A soil testing carriage hangs on one load cell. This plate, welded into the carriage's frame, is what the cell stands on.

From the middle of the cell's underside (x across, y rearward, in mm):
1. The frame's side plates are at x = ±113 and its rear plate at y = 47; the rear plate has a window between x = ±58. A moving chain passes in front, up to y = -49.
2. Four M8 bolts from below hold the cell at x = 61 and 80, y = ±15. Two 5 mm dowels stand at x = 70.5, y = ±20.
3. The cell must shift 1.5 mm either way along y for setting, without turning.
4. The cell's four upper screws are reached from below at x = -61 and -80, y = ±15, with 13 mm heads.
5. Two screws with 18 mm flanges pass upward at x = ±102, y = -38.
6. Pull: upward at x = 0, y = -57, 3.2 kN in use and 4.5 kN at most.

100 a year.

The pull acts 70 mm beside the bolts and 57 mm in front of them, so the plate must resist bending more than force. It is 12.7 mm S235, 226 mm wide and 77 mm deep, and meets the frame on three sides.

Carried by its two ends alone, as if on hinges, it would see at least 1,600 × 174 / 1,425 = 195 MPa at the inner bolts in use, and 275 MPa at 4.5 kN, above yield. The plate therefore runs back to the rear plate and is welded there too, on both sides of the window. A proof load has to confirm this.

Its front edge is at y = -30, 19 mm clear of the chain. Bolts and dowels get slots along y with 3 mm of travel. The dowels' slots are 5.03 mm wide, so the cell slides but can't turn; these are milled, as a laser edge isn't true enough.

The upper screws shift with the cell. Round 14 mm holes would let their 13 mm heads through only while the cell is within 0.5 mm of its middle setting; further out the heads would catch, though a key would still reach them. These holes are therefore slots along y too, 14 mm wide and 17 mm long, and the heads pass at every setting. The flanged screws need only a shallow bite, 3 mm deep, at each front corner.

The part in CadQuery (millimetres):

```python
"""Frame shelf. Its origin lies on its underside, 12.7 below the middle of the cell's underside."""

import cadquery as cq

T13 = 12.7
CLEAR = {3: 3.4, 4: 4.5, 5: 5.5, 6: 6.6, 8: 9, 10: 11, 12: 13.5}
FRAME_Y = (-336, 162)
COLUMN_X = 113
LOAD_CELL_Y = 115
CELL_BOLT_X = (61, 80)
CELL_BOLT_Y = 15
CELL_BOLTS = [(x, s * CELL_BOLT_Y) for x in CELL_BOLT_X for s in (-1, 1)]
CELL_DOWELS = [(sum(CELL_BOLT_X) / 2, s * 20) for s in (-1, 1)]  # the cell's two lower dowels, which slide in slots of this plate
MESH_SHIFT = 1.5
DOWEL_FIT = 5.03
OVERLOAD_SCREW = (102, 77)
SIDES = (-1, 1)

OVERLOAD_FLANGE = 18

result = (
    cq.Workplane("XY", origin=(0, -30, 0))
    .box(2 * COLUMN_X, FRAME_Y[1] - LOAD_CELL_Y + 30, T13, centered=(True, False, False))
    .faces(">Z")
    .workplane(origin=(0, 0, 0))
    .pushPoints([(s * OVERLOAD_SCREW[0], OVERLOAD_SCREW[1] - LOAD_CELL_Y) for s in SIDES])
    .circle((OVERLOAD_FLANGE + 4) / 2)
    .cutThruAll()
)

upper_screws = [(-x, y) for x, y in CELL_BOLTS]  # their 13 mm heads pass through this plate, and shift with the cell
for width, spots in ((14, upper_screws), (CLEAR[8], CELL_BOLTS), (DOWEL_FIT, CELL_DOWELS)):
    result = result.pushPoints(spots).slot2D(2 * MESH_SHIFT + width, width, 90).cutThruAll()
```
